- Turns a trolley's front wheel about its kingpin when the tie rod pushes or pulls.
- Datum: the kingpin's axis and the flat top of the wheel's knuckle, 50 mm wide fore and aft.
- The 20 mm kingpin passes down through this part and is held by the knuckle. Its head, 27 mm wide, rests on top.
- Tie rod's ball joint: upright M10 bolt, 80 mm ahead of the axis and 12 mm outboard. The ball's centre is 9 mm above this part on the left wheel, and 9 mm below it on the right.
- The tyre's side wall, which turns with the knuckle, is 30 mm outboard of the axis.
- Load: 2 kN along the tie rod when the wheel hits a stone.
- Left and right wheels; 400 a year in all.

The joint is bolted on level with the knuckle's top, so a flat lever, laser-cut from 8 mm S355 and welded to the knuckle, does the job. It is symmetrical about its own centreline, so one blank serves both wheels.

The bolt hole is 80.9 mm from the kingpin. A 2 kN blow bends the lever with 162 N·m. I make the kingpin end 38 mm wide; across its hole that gives about 100 MPa, even if the weld took up none of it ahead of that section. The pin is loose in the lever, so the weld alone passes the blow on to the knuckle: with a 4 mm throat, round this end and along both edges to the knuckle's front, it sees about 30 MPa. The ball's centre is 13 mm from the middle of the lever's thickness, so the blow also twists the lever with 26 N·m. That is about 50 MPa of shear at the narrow end, which S355 bears easily.

The outer end is rounded to a radius of 14 mm. With the joint 12 mm outboard, the lever reaches 26 mm out and stays 4 mm clear of the tyre.

The kingpin's hole is 20.5 mm, so that the pin is located by the knuckle alone and a small shift in welding does no harm.

The part in build123d (millimetres):

```python
"""Steering arm."""

from math import acos, degrees, hypot
from build123d import *

SIDES = NEAR, FAR = -1, 1
PLATE = 8
KINGPIN_D = 20
STEER_ARM = (80, 12)


def holes(points, d):
    """Round holes in the open sketch."""
    with Locations(*points):
        Circle(d / 2, mode=Mode.SUBTRACT)


def outline(points, mode=Mode.ADD):
    """A polygon in the open sketch, whichever way round its corners are given."""
    points = [tuple(p)[:2] for p in points]
    area = sum(a[0] * b[1] - b[0] * a[1] for a, b in zip(points, points[1:] + points[:1]))
    Polygon(*(points if area > 0 else points[::-1]), align=None, mode=mode)


def link(a, ra, b, rb):
    """Two circles and the web between their tangents, in the open sketch."""
    a, b = Vector(a), Vector(b)
    turn = degrees(acos((ra - rb) / (b - a).length))
    left, right = ((b - a).normalized().rotate(Axis.Z, k * turn) for k in SIDES)
    outline([a + left * ra, b + left * rb, b + right * rb, a + right * ra])
    for centre, r in ((a, ra), (b, rb)):
        with Locations(centre):
            Circle(r)


with BuildPart() as arm:
    with BuildSketch():
        link((0, 0), 19, (hypot(*STEER_ARM), 0), 14)
        holes([(0, 0)], KINGPIN_D + 0.5)
        holes([(hypot(*STEER_ARM), 0)], 10.2)
    extrude(amount=PLATE)

result = arm.part
```
